Three foot pads in a row need a carrier that guides them, stops them and holds their switches. Datum: the carrier's upper face at the middle pad's axis, x rearward. Pads stand at y 0 and ±75 mm, with 33 x 29 mm skirts that land on that face after 2.5 mm with up to 500 N. Their stems, 12.5 mm at the end and widening 0.6 degrees a side, reach 18.5 mm below it. Return springs of 8 mm diameter stand 19 mm below, and 3.2 mm pins pass on down to the switches. The switch board's upper face belongs at 27.5 mm down, with screws at y ±33 and ±108. Blind M3 threads, 5 mm deep, meet the face at (-3, ±25, ±50 and ±100) and (15, ±37.5). The case's base is 33.5 mm below, and the carrier goes in from below, past a flange that reaches back to x -10. Make 4,000 a year.

Guides, stops and board mounts must keep their places to each other, so all are one ABS moulding.

- The floor is 28 x 226 x 3 mm and starts at x -9, 1 mm behind the flange.
- Each well runs from 19 mm below the face to 9 mm above, which gives the stem about 24 mm of guidance at rest. Its bore has the stem's draft and 0.15 mm of play a side; its 2 mm floor seats the spring and guides the pin through a 3.6 mm hole.
- Eight screws alone would put all 500 N into the case's top. A strut 174 mm long therefore reaches the base. Drafted from 2.2 to 1.56 mm, it sees about 18 MPa even if only a well's width of it bears.
- A 22 mm deep lip stiffens the front edge.
- Cheeks 5 mm high keep the pads square, with 0.3 mm a side.
- Four bosses, 24.5 mm long, carry the board; they are cored from above to keep their walls thin.

CAD program (CadQuery, mm):

```python
"""Holder. Beam with three wells: it guides and stops the pads, and carries the switch board"""

import cadquery as cq

HEIGHT = 47
SHEET = 1.5
FOOT_H = 3.5
TOP = FOOT_H + HEIGHT
PAD_PITCH = 75
PAD_W = 24
PAD_WALL = 2.5
PLAY = 0.3
STEM_D, STEM_PLAY, LEAD_IN, DRAFT = 12.5, 0.15, 0.6, 0.6  # the pad's stem, greased, in the holder's well
WELL_D, WELL_RISE, WELL_DEPTH, WELL_FLOOR = 17.6, 9, 19, 2
PIN_D = 3.6
HOLDER_L, HOLDER_W, HOLDER_FRONT, HOLDER_WALL, HOLDER_FLOOR, HOLDER_HOLE = 28, 226, -9, 2.2, 3, 3.6  # passes behind the front flange
STRUT_X, STRUT_L, LIP_H, CHEEK_H = 9, 174, 22, 5
BOSS_D, BOSS_H, BOSS_CORE, PILOT_D, PILOT_L, BOSS_YS = 7, 24.5, 3.8, 2.3, 10, (-108, -33, 33, 108)
STANDOFF_L = 12
PAD_YS = (-PAD_PITCH, 0, PAD_PITCH)
HOLDER_SCREWS = [(-3, y + side) for y in PAD_YS for side in (-25, 25)] + [(15, y) for y in (-PAD_PITCH / 2, PAD_PITCH / 2)]
DECK = TOP - STANDOFF_L  # holder's floor lies against the standoffs that hold the M3 threads
STRUT_H = DECK - HOLDER_FLOOR - FOOT_H - SHEET


def level(z):
    """Horizontal workplane at height z"""
    return cq.Workplane("XY", origin=(0, 0, z))


wells, bosses, under = [(0, y) for y in PAD_YS], [(0, y) for y in BOSS_YS], level(-HOLDER_FLOOR)
cheek_y = (PAD_W + 2 * (PAD_WALL + PLAY) + HOLDER_WALL) / 2
cheeks = [(0, y + side) for y in PAD_YS for side in (-cheek_y, cheek_y)]

holder = (
    cq.Workplane("XY", origin=(HOLDER_FRONT + HOLDER_L / 2, 0, -HOLDER_FLOOR))
    .placeSketch(cq.Sketch().rect(HOLDER_L, HOLDER_W).vertices().fillet(2))
    .extrude(HOLDER_FLOOR, taper=1)
)
holder = (  # stands on the base, over the front feet
    holder.copyWorkplane(under)
    .center(STRUT_X, 0)
    .rect(HOLDER_WALL, STRUT_L)
    .extrude(-STRUT_H, taper=DRAFT)
    .edges(
        cq.selectors.BoxSelector(
            (STRUT_X - HOLDER_WALL, -STRUT_L / 2 - 1, -HOLDER_FLOOR - 0.1),
            (STRUT_X + HOLDER_WALL, STRUT_L / 2 + 1, -HOLDER_FLOOR + 0.1),
        )
    )
    .fillet(0.6)
)
holder = (  # cheeks keep the pads square
    holder.copyWorkplane(level(0))
    .pushPoints(cheeks)
    .rect(WELL_D, HOLDER_WALL)
    .extrude(CHEEK_H, taper=DRAFT)
    .edges(">Z")
    .chamfer(LEAD_IN)
)
for amount in (HOLDER_FLOOR + WELL_RISE, HOLDER_FLOOR - WELL_DEPTH - WELL_FLOOR):
    holder = holder.copyWorkplane(under).pushPoints(wells).circle(WELL_D / 2).extrude(amount, taper=DRAFT)
holder = (  # stiffens the front edge
    holder.copyWorkplane(under)
    .center(HOLDER_FRONT + HOLDER_WALL / 2, 0)
    .rect(HOLDER_WALL, HOLDER_W - 6)
    .extrude(-LIP_H, taper=DRAFT)
)
holder = (
    holder.copyWorkplane(under)
    .pushPoints(bosses)
    .circle(BOSS_D / 2)
    .extrude(-BOSS_H, taper=DRAFT)
    .edges()
    .filter(lambda e: any((e.Center() - cq.Vector(x, y, -HOLDER_FLOOR)).Length < 0.01 for x, y in bosses))
    .fillet(0.8)
)
holder = (
    holder.copyWorkplane(level(0))
    .pushPoints(bosses)
    .circle(BOSS_CORE / 2)
    .cutBlind(PILOT_L - BOSS_H - HOLDER_FLOOR, taper=DRAFT)
    .copyWorkplane(level(-HOLDER_FLOOR - BOSS_H))
    .pushPoints(bosses)
    .circle(PILOT_D / 2)
    .cutBlind(PILOT_L, taper=DRAFT)
    .copyWorkplane(level(-WELL_DEPTH))
    .pushPoints(wells)
    .circle(STEM_D / 2 + STEM_PLAY)
    .cutBlind(WELL_DEPTH + WELL_RISE, taper=-DRAFT)
)
holder = (  # lead-ins for the stems and the plungers
    holder.copyWorkplane(level(WELL_RISE))
    .pushPoints(wells)
    .cskHole(STEM_D, STEM_D + 2, 82, WELL_RISE)
    .copyWorkplane(level(-WELL_DEPTH))
    .pushPoints(wells)
    .cskHole(PIN_D, PIN_D + 2 * LEAD_IN, 82, WELL_FLOOR)
)
holder = holder.copyWorkplane(level(WELL_RISE)).pushPoints(HOLDER_SCREWS).hole(HOLDER_HOLE)

result = holder
```
